- Holds a clear pane in the small steel hatch through which staff read a circuit breaker's signs and reach its buttons.
- All sizes are centred on the window.
- Hatch: 2 mm sheet with an opening of 198 x 258 mm, corner radius 24.
- Pane: 188 x 248 mm, 3 mm thick, corner radius 19. It lies in the middle of the sheet's thickness.
- The signs and buttons behind reach 75 mm to the side and 111 mm below the centre, and must stay in view.
- The hatch is swung by hand and may be knocked. The pane must stay in without screws or glue.
- Indoors, up to 40 °C; IP3X, so no 2.5 mm wire may enter.
- 400 are needed each year.

Sheet and pane lie in one plane with a 5 mm gap between their edges. An H-section fills it: one groove grips the sheet, the other the pane, and no fastener is needed.

Both grooves are 4 mm deep, 2 mm wide for the steel and 3 mm for the pane. The lips are 3 mm thick over the sheet and 2.5 mm over the pane. They leave a view of 180 x 240 mm, enough for signs that reach 75 mm sideways and 111 mm down. The outer front edge is rounded to 2 mm.

I mould it in EPDM as an endless ring, so there is no joint to open at a corner. The rubber must stretch to let the pane in. Round the inner lip it measures 814 mm and round the pane 839 mm, a stretch of 3%, which is easy by hand. Rubber also lets the ring be stretched off its mould.

The model, in OpenSCAD:

```openscad
// Glazing strip. H section: the outer groove takes the hatch's sheet, the inner one the pane.

$fn = 192;

SHEET = 2;
HATCH_WINDOW = [206, 266, 28];  // wide, high, corner radius
HATCH_PANE_THICK = 3;
FLANGE = 3;
FILLET = 2;
eps = 0.01;

module prism(start, end) {
    translate([0, 0, start])
        linear_extrude(height = end - start)
            children();
}

module hatch_window(inset) {
    radius = HATCH_WINDOW[2] - inset;
    offset(r = radius)
        square([HATCH_WINDOW[0] - 2 * inset - 2 * radius,
                HATCH_WINDOW[1] - 2 * inset - 2 * radius], center = true);
}

module hatch_pane() {
    prism(-(SHEET + HATCH_PANE_THICK) / 2, (HATCH_PANE_THICK - SHEET) / 2)
        hatch_window(9);
}

// Upper flange, with its outer top edge rounded
module rounded_flange() {
    radius = HATCH_WINDOW[2];
    hull()
        for (x = [-1, 1], y = [-1, 1])
            translate([x * (HATCH_WINDOW[0] / 2 - radius), y * (HATCH_WINDOW[1] / 2 - radius), 0])
                rotate_extrude()
                    polygon(concat(
                        [[0, 0], [radius, 0]],
                        [for (a = [0 : 5 : 90])
                            [radius - FILLET + FILLET * cos(a), FLANGE - FILLET + FILLET * sin(a)]],
                        [[0, FLANGE]]
                    ));
}

difference() {
    union() {
        rounded_flange();
        prism(-SHEET - eps, eps) hatch_window(4);
        prism(-SHEET - FLANGE, -SHEET) hatch_window(0);
    }
    hatch_pane();
    prism(-SHEET - FLANGE - eps, FLANGE + eps) hatch_window(13);
}
```
